While a robot swings a sack, a guided air cylinder presses down on it from above. Design the face that touches the sack.

- Cylinder: its end plate is 62 mm wide and 82 mm long, with four M6 threads at 44 mm across the width and 50 mm along the length.
- Force: 990 N, with peaks of 1,170 N.
- Sacks: paper or woven plastic, at least 340 mm wide and about 600 mm long, with their length along that of the end plate. The face must not cut or snag them.
- The gripper's jaws leave 195 mm across the width.
- The cylinder moves it at 300 mm/s, and the arm carries its weight at full reach.
- One per robot, 200 a year.

Paper tears at edges and under local pressure, so the force is spread over 170 × 300 mm. At 1,170 N that is only 0.024 MPa, even on the flat inside the rounded edges alone. The width leaves 12 mm to the jaws on each side.

Weight counts at the end of the arm, so the plate is 6061 aluminium, 6 mm thick and about 0.8 kg. It is cut by laser, then milled along its lower edges, drilled and countersunk.

The ends overhang the cylinder's end plate by 109 mm. At peak force each overhang carries 425 N at a mean lever of 54.5 mm, so 23 N m. Over 170 × 6² / 6 = 1,020 mm³ this is 23 MPa, and no ribs are needed.

Corners have a 25 mm radius. The lower edges have a 3 mm radius all round, milled after the laser cut and smoothed. Square edges would miss the need not to cut the sack: it bulges round them under load, and deburring takes off only the burr. Four M6 screws enter from below with their heads sunk into the plate, so nothing stands out to catch the sack.

The model, in CadQuery:

```python
"""Press plate."""

import cadquery as cq

CLEAR = {3: 3.4, 4: 4.5, 5: 5.5, 6: 6.6, 8: 9, 10: 11, 12: 13.5, 16: 17.5, 20: 22}
SUNK_HEAD = 2.24  # ISO 10642 head, in diameters
PRESS_PLATE, PRESS_SCREWS, PRESS_EDGE_R = (170, 300, 6), (44, 50), 3


result = (
    cq.Workplane("XY")
    .box(*PRESS_PLATE, centered=(True, True, False))
    .edges("|Z")
    .fillet(25)
    .faces("<Z")
    .edges()
    .fillet(PRESS_EDGE_R)  # the sack bulges round the lower edges
    .faces("<Z")
    .workplane(origin=(0, 0, 0))
    .rarray(*PRESS_SCREWS, 2, 2)
    .cskHole(CLEAR[6], SUNK_HEAD * 6, 90)
)
```
